Liquid leaves a ceramic metering pump through this connector and enters a thin hose. We need 720 a year.

Start from the flat on the pump's steel housing, which is 13.7 mm wide. An M10 x 1 thread goes in from there, 7 deep. The ceramic sleeve's flat lies 8 below the housing's flat, with a 2.4 port in its middle. Seal on that ceramic flat with a 4 x 1.5 FKM O-ring. Nothing hard may touch it, and the liquid must not reach the thread.

On the outside comes an FEP hose, 3 outside and 2 inside. It is held by a bought union nut, M6 x 0.75, with 5 of thread and a 3.2 bore beyond it. The nut is tightened to 0.5 N m and must not turn the connector.

The pressure is 6 bar. Buffers, saline and reagents pass through, and as little as possible should stay behind. It is taken apart for cleaning.

The connector has to stop on steel and seal on ceramic. A collar, 12.6 across, seats on the housing, and the nose ends 7.85 below it, 0.15 short of the sleeve. A recess in the nose, 6.9 across and 1 deep, holds the O-ring. With the gap that leaves 1.15 for a 1.5 cord, a squeeze of 23%, and the thread stays dry.

It is turned from 13 mm hexagon bar in 316, so the spanner flats come with the bar. Tightened to 5 N m, ten times the nut's torque, it stays put. The collar then takes about 2500 N, which gives 48 MPa in the 8.5 neck behind it.

The bore is 2.4, like the port, and steps down to 1.5 in the stem, which leaves the barb a wall and holds little liquid. The barb is 2.6 across. It stretches the 2 mm hose, and the nut's 3.2 bore squeezes the wall on it by about a quarter.

CAD program (build123d, mm):

```python
"""Outlet fitting. z = 0 is the hexagon's underside, 1.5 above the housing's flat, and +z points to the hose.
PORT_SEAT and LINER_FLAT are the distances of the housing's and the sleeve's flats from the pump's axis."""

import math
from build123d import *

PORT_BORE = 2.4
LINER_FLAT = 7
PORT_SEAT = 15
HEX_AF = 13
HEX_H = 4.5
COLLAR_D = 12.6
COLLAR_H = 1.5
PORT_M = 10
PORT_GLAND = (6.9, 1)
NOSE_GAP = 0.15
WAY = {"+x": Vector(1, 0, 0), "-x": Vector(-1, 0, 0), "+y": Vector(0, 1, 0), "-y": Vector(0, -1, 0), "+z": Vector(0, 0, 1), "-z": Vector(0, 0, -1)}
CUT = Mode.SUBTRACT


def spot(axis, level, point):
    place = list(point)
    place.insert("xyz".index(axis), level)
    return Vector(*place)


def outline(points):
    """A closed outline; a third number rounds that corner."""
    with BuildSketch(mode=Mode.PRIVATE) as sketch:
        Polygon(*[p[:2] for p in points], align=None)
        for p in points:
            if len(p) > 2 and p[2]:
                fillet(sketch.vertices().sort_by_distance(p[:2])[0], p[2])
    return sketch.sketch


def rectangle(u, v, r=0):
    return [(u[0], v[0], r), (u[1], v[0], r), (u[1], v[1], r), (u[0], v[1], r)]


def polygon(sides, flats, turn=0):
    r = flats / 2 / math.cos(math.pi / sides)
    return [polar(r, turn + 360 * k / sides) for k in range(sides)]


def polar(r, angle):
    return (r * math.cos(math.radians(angle)), r * math.sin(math.radians(angle)))


def prism(axis, points, along, mode=Mode.ADD):
    """An outline in the other two coordinates, extruded along axis."""
    plane = {"x": Plane.YZ, "y": Plane.XZ, "z": Plane.XY}[axis]
    face = outline(points).moved(Pos(spot(axis, along[0], (0, 0))) * plane.location)
    extrude(face, along[1] - along[0], dir=WAY["+" + axis], mode=mode)


def turned(profile, mode=Mode.ADD):
    """A profile of (radius, z), revolved about z."""
    revolve(outline(profile).moved(Plane.XZ.location), Axis.Z, mode=mode)


FITTING_RELIEF, FITTING_STEP, FITTING_CHAMFER = (8.5, 1.5), 7.5, 0.7
OUTLET_BORE = 1.5
NUT_M = 6
NUT_THREAD = 5
NUT_RELIEF = (4.9, 1.5)
FITTING_SEAT = PORT_SEAT + COLLAR_H
FITTING_L = FITTING_SEAT - LINER_FLAT - NOSE_GAP
FITTING_NOSE = [(PORT_M / 2 - FITTING_CHAMFER, -FITTING_L), (PORT_M / 2, FITTING_CHAMFER - FITTING_L)]
FITTING_COLLAR = [(COLLAR_D / 2, -COLLAR_H), (COLLAR_D / 2, 0)]
FITTING_GLAND = [(PORT_GLAND[0] / 2 + 0.15, -FITTING_L), (PORT_GLAND[0] / 2, 0.15 - FITTING_L), (PORT_GLAND[0] / 2, PORT_GLAND[1] - FITTING_L), (PORT_BORE / 2, PORT_GLAND[1] - FITTING_L)]
THREAD_END = -COLLAR_H - FITTING_RELIEF[1]
BARB_ROOT = HEX_H + NUT_THREAD
OUTLET_STEM = [(NUT_M / 2, HEX_H), (NUT_M / 2, BARB_ROOT - 0.6), (NUT_M / 2 - 0.6, BARB_ROOT), (1.15, BARB_ROOT), (1.15, 11.5), (1.3, 11.8), (1.3, 12.5), (1, 14.5)]  # the nut's thread and a barb
stem = OUTLET_STEM
bore = OUTLET_BORE
relief = NUT_RELIEF

neck = FITTING_RELIEF[0] / 2
with BuildPart() as part:
    prism("z", polygon(6, HEX_AF), (0, HEX_H))
    turned([(0, -FITTING_L)] + FITTING_NOSE + [(PORT_M / 2, THREAD_END), (neck, THREAD_END), (neck, -COLLAR_H)] + FITTING_COLLAR + [(0, 0)])
    turned([(0, HEX_H)] + stem + [(0, stem[-1][1])])
    turned([(0, -FITTING_L)] + FITTING_GLAND + [(PORT_BORE / 2, FITTING_STEP), (bore / 2, FITTING_STEP + 0.15), (bore / 2, stem[-1][1]), (0, stem[-1][1])], CUT)
    if relief:
        turned(rectangle((relief[0] / 2, NUT_M), (HEX_H, HEX_H + relief[1])), CUT)

result = part.part
```
